A humanoid robot's torso needs a bay for its battery that also joins waist to shoulders, 4,000 a year, and takes a pitching moment of 50 N m from the arms. From a datum at the waist pivot (x forward, y left, z up), rails below at z = 77 have M4 threads at x = −21 and 40, y = ±62, and the shoulder beam stands on z = 205 with M4 screws at x = ±20, y = ±31. The battery, 79.2 × 119.5 × 182 mm and about 2.4 kg, slides in from the left along x = 12, z = 141 to y = −80, and latches with 20 mm barbs, which reach 2.5 mm into the bay's roof and floor at x = 16, y = 62 to 80, their backs rounded to a radius of 12.3 mm about y = 67.5; a socket plate closes the right end with M2.5 screws at x = −30 and 54, z = 156, and boards hang behind, at x = −32, on M3 screws at (y, z) = (±55, 89), (±55, 129), (7, 145), (65, 195), (−65, 145) and (−7, 195).

Guiding a box and joining two frames is one job for one tube. I saw it from an extruded 6063 section, 88 × 128 mm with 4 mm walls, and drill and tap it in a jig. There is nothing to weld, and the inside comes smooth and straight.

The inside is 80 × 120 mm, so the battery has 0.4 mm at each side. In height it has only 0.5 mm in all, and an extruded section of this size can come out some 0.6 mm under, so at the drawn size a battery may jam. Before the die is cut, the order must make 80 × 120 mm the least inside size, bowed walls included, with all the tolerance above it; 1.2 mm over, the upper barb still catches by more than 1 mm. The tube runs from y = −82 to 84. The arms' 50 N m acts on screw rows 40 mm apart: 50/0.04/2 = 625 N a screw, which an M4 thread through the 4 mm roof can hold.

The floor's screws are countersunk, so that the battery slides over them, and 10 mm holes in the roof above let the screwdriver in. Two 25 mm holes catch the barbs. The socket plate's threads are tapped 7 mm deep into the ends of the walls, so it needs no flange.

The model, in FreeCAD:

```python
"""Battery bay."""

import FreeCAD as App
import Part
from FreeCAD import Vector

X, Y, Z = Vector(1, 0, 0), Vector(0, 1, 0), Vector(0, 0, 1)
BOTH = (1, -1)


def drill(at, along, d, depth, sink=0):
    """A plain hole, with a 90 degree countersink of diameter sink if given."""
    if not sink:
        return Part.makeCylinder(d / 2, depth, at, along)
    leg = (sink - d) / 2
    mouth = Part.makeCone(sink / 2, d / 2, leg, at, along)
    return mouth.fuse(Part.makeCylinder(d / 2, depth - leg, at + along * leg, along))


def tap(at, along, d, pitch, depth):
    """A blind threaded hole, with the end of its core hole under the thread."""
    core = round(d - pitch, 2)
    thread = Part.makeCylinder(d / 2, depth, at, along)
    foot = Part.makeCylinder(core / 2, 3 * pitch, at + along * depth, along)
    tip = Part.makeCone(core / 2, 0, 0.3 * core, at + along * (depth + 3 * pitch), along)
    return thread.multiFuse([foot, tip])


BAY = (-32, 56, 77, 205)  # the battery bay's tube: x0, x1, z0, z1
BAY_WALL, BAY_ENDS = 4, (-82, 84)
BAY_FEET = [(x, s * 62) for x in (40, -21) for s in BOTH]
BAY_ROOF = [(x, y) for x in (-20, 20) for y in (-31, 31)]
POWER_BOARD_AT = (0, 109)
POWER_BOARD_HOLES = [(a * 55, b * 20) for a in BOTH for b in BOTH]
COMPUTER_AT, COMPUTER_HOLES = [(s * 36, 170) for s in BOTH], [(s * 29, -s * 25) for s in BOTH]
LATCH_X, LATCH_Y, LATCH_HOLE = 16, 67.5, 25
SOCKET_Z = 156  # above the middle, so that a battery put in upside down can't make contact
M4_CLEAR, M2_5_PITCH = 4.5, 0.45


def rounded_bar(x0, x1, z0, z1, radius):
    """A bar as long as the bay, with its four long edges rounded."""
    bar = Part.makeBox(x1 - x0, BAY_ENDS[1] - BAY_ENDS[0], z1 - z0, Vector(x0, BAY_ENDS[0], z0))
    return bar.makeFillet(radius, [e for e in bar.Edges if e.BoundBox.YLength > 1 and e.BoundBox.XLength < 1 and e.BoundBox.ZLength < 1])


def bay_cutters():
    x0, x1, z0, z1 = BAY
    rear = [(POWER_BOARD_AT[0] + a, POWER_BOARD_AT[1] + b) for a, b in POWER_BOARD_HOLES]
    rear += [(y - a, z + b) for y, z in COMPUTER_AT for a, b in COMPUTER_HOLES]
    out = []
    for p in BAY_FEET:
        out.append(drill(Vector(*p, z0 + BAY_WALL), -Z, M4_CLEAR, BAY_WALL, 9))
        out.append(drill(Vector(*p, z1), -Z, 10, BAY_WALL))
    out += [drill(Vector(*p, z1), -Z, 4, BAY_WALL) for p in BAY_ROOF]
    out += [drill(Vector(x0, *p), X, 3, BAY_WALL) for p in rear]
    out += [drill(Vector(LATCH_X, LATCH_Y, z), along, LATCH_HOLE, BAY_WALL) for z, along in ((z0, Z), (z1, -Z))]
    out += [tap(Vector(x, BAY_ENDS[0], SOCKET_Z), Y, 2.5, M2_5_PITCH, 7) for x in (x0 + BAY_WALL / 2, x1 - BAY_WALL / 2)]
    return out


x0, x1, z0, z1 = BAY
bay = rounded_bar(x0, x1, z0, z1, BAY_WALL + 1)
bay = bay.cut(rounded_bar(x0 + BAY_WALL, x1 - BAY_WALL, z0 + BAY_WALL, z1 - BAY_WALL, 1))

result = bay.cut(bay_cutters())
Part.show(result)
```
